This piece joins the two fixed rails of a forklift mast at the bottom and carries the two lift cylinders. Dimensions are in mm: x from the mast's centre, y forward from its rear plane.

- It lies on the chassis floor. The rails' rear faces are at y = 89.5, from x = ±295 to ±365, and are welded to it.
- The cylinder bases, 50 in diameter, stand at x = ±330, y = 55. Each is tapped M10, 18 deep, and held by an M10 × 35 screw from below; the floor has clearance for the heads.
- Each cylinder presses down with up to 22.6 kN.
- Two cable rails, 20 × 15, stand at x = ±245 against the rear plane. A switch post stands at x = 175 to 225, y = 49.5 to 57.5.
- A moving frame passes upward at y = 86.5 and beyond, within x = ±292.
- Indoor use; 400 a year.

One flat plate can do all of this, so I laser-cut it from 20 mm S355 and weld it into the mast. The thickness suits the given screws: 35 mm less 20 leaves 15 mm of thread in the cylinder base, one and a half diameters. The cylinders' thrust goes into the rails beside them and the chassis floor below.

The plate is 730 mm wide, flush with the rails' outer faces. Its front edge has two levels. Ears at both ends reach forward to y = 89.5 and meet the rails for welding. Between them the edge steps back to y = 69.5, 17 mm clear of the moving frame. The ears begin at x = ±297, which leaves 5 mm beside that frame. The inner corners have a 5 mm radius. Two 11 mm holes take the cylinder screws with room to align them. The rear edge is straight, so the cable rails stand flush with it.

CAD program (CadQuery, mm):

```python
"""Mast foot. Here y counts from the truck's steering axis, with the mast's rear plane at 605, and z from the ground, with the top of the chassis floor at 40."""

import cadquery as cq

FLOOR_TOP = 40
RAIL_Y = 755
RAIL = (121, 70, 16)
OUTER_X = 365
RAIL_BACK = RAIL_Y - RAIL[0] / 2
MAST_BACK = 605
FOOT_TOP = 60
RAM_X = 330
RAM_Y = 660
EDGE_BREAK = 0.2
CLEAR = {3: 3.4, 4: 4.5, 5: 5.5, 6: 6.6, 8: 9, 10: 11, 12: 13.5, 16: 17.5}


def make_mast_foot():
    notch = OUTER_X - RAIL[1] + 2
    foot = (
        cq.Workplane("XY", origin=(0, 0, FLOOR_TOP))
        .polyline([
            (OUTER_X, MAST_BACK),
            (OUTER_X, RAIL_BACK),
            (notch, RAIL_BACK),
            (notch, RAIL_BACK - 20),
            (-notch, RAIL_BACK - 20),
            (-notch, RAIL_BACK),
            (-OUTER_X, RAIL_BACK),
            (-OUTER_X, MAST_BACK),
        ])
        .close()
        .extrude(FOOT_TOP - FLOOR_TOP)
    )
    foot = foot.edges("|Z").filter(lambda e: abs(e.Center().y - (RAIL_BACK - 20)) < 0.01).fillet(5)
    # A plate that is too large for the tumbler: the edges along its cuts are broken by hand.
    foot = foot.faces("|Z").edges().chamfer(EDGE_BREAK)
    return (
        foot.faces(">Z")
        .workplane(origin=(0, 0, FOOT_TOP))
        .pushPoints([(-RAM_X, RAM_Y), (RAM_X, RAM_Y)])
        .hole(CLEAR[10])
    )


result = make_mast_foot()
```
